A gerotor oil motor, made 4,000 times a year, needs the rotor that turns oil pressure of up to 152 bar into 18 N m on a 15.875 mm shaft at 5,600 rpm, using about 8 cm³ a turn. It meshes inside an outer rotor with seven round lobes of 8 mm radius on a 26 mm radius, whose axis lies 2.8 mm from the shaft's, and both run between flat faces 12.7 mm apart, each with a 21.3 mm bearing mouth at return pressure round the shaft and two kidney-shaped ports, one of them at full pressure, whose inner edges come within 14.2 mm of the shaft's axis. A hardened pin, 4 mm across and 12 mm long, lies along the shaft half sunk in its surface, midway between the faces, and the shaft can shift 0.1 mm endways.

With seven lobes outside, the rotor has six teeth, so that each pocket grows and shrinks once as it passes round. The flanks follow the path of the lobes less 0.06 mm of play. This puts the tips at 20.7 mm radius and the roots at 15.1 mm. The swept ring, π × (20.7² − 15.1²) × 12.65, gives the 8 cm³.

The outline is the same all along the axis, so it can be pressed from powder and sintered, which suits 4,000 a year better than cutting teeth. Grinding brings the width to 12.65 mm. The 0.05 mm of side play is the only seal at the faces, and at the narrowest place, where the pressure port reaches in past the roots, 14.2 − 10.7 = 3.5 mm of flat face still separates it from the bearing mouth.

The pin pushes with 18,000 / 7.94 = 2.3 kN on about 12 × 2 mm, or 94 MPa. Its half-round slot lies under a tooth, where 10.8 mm of steel remains; under a root it would be 5.2 mm. The bore has 0.03 mm of play, so the shaft can shift without pressing the rotor on a face.

CAD program (build123d, mm):

```python
"""Inner rotor."""

from math import cos, hypot, pi, sin
from build123d import *

HOUSING_T = 12.7
SHAFT_D = 15.875
LOBES = 7
OFFSET = 2.8
LOBE_CIRCLE = 26
LOBE_R = 8
ROTOR_T = HOUSING_T - 0.05
ROTOR_BORE = SHAFT_D + 0.03
TIP_PLAY = 0.06
PIN_D = 4


def rotor_flank(t):
    """The inner rotor's outline: the trochoid of a lobe's centre, less the lobe's radius and the play."""
    nx, ny = (LOBE_CIRCLE * f(t) + OFFSET * LOBES * f(LOBES * t) for f in (cos, sin))
    k = (LOBE_R + TIP_PLAY) / hypot(nx, ny)
    return LOBE_CIRCLE * cos(t) + OFFSET * cos(LOBES * t) - k * nx, LOBE_CIRCLE * sin(t) + OFFSET * sin(LOBES * t) - k * ny


stock = 0

with BuildPart() as p:
    with BuildSketch(Plane.XY.offset(-stock)):
        with BuildLine():
            for tooth in range(LOBES - 1):
                Spline(*[rotor_flank((tooth + k / 32) * 2 * pi / (LOBES - 1)) for k in range(33)])
        make_face()
        Circle(ROTOR_BORE / 2 - stock, mode=Mode.SUBTRACT)
        with Locations((SHAFT_D / 2, 0)):
            Circle(PIN_D / 2 + 0.03, mode=Mode.SUBTRACT)
    extrude(amount=ROTOR_T + 2 * stock, dir=(0, 0, 1))

result = p.part
```
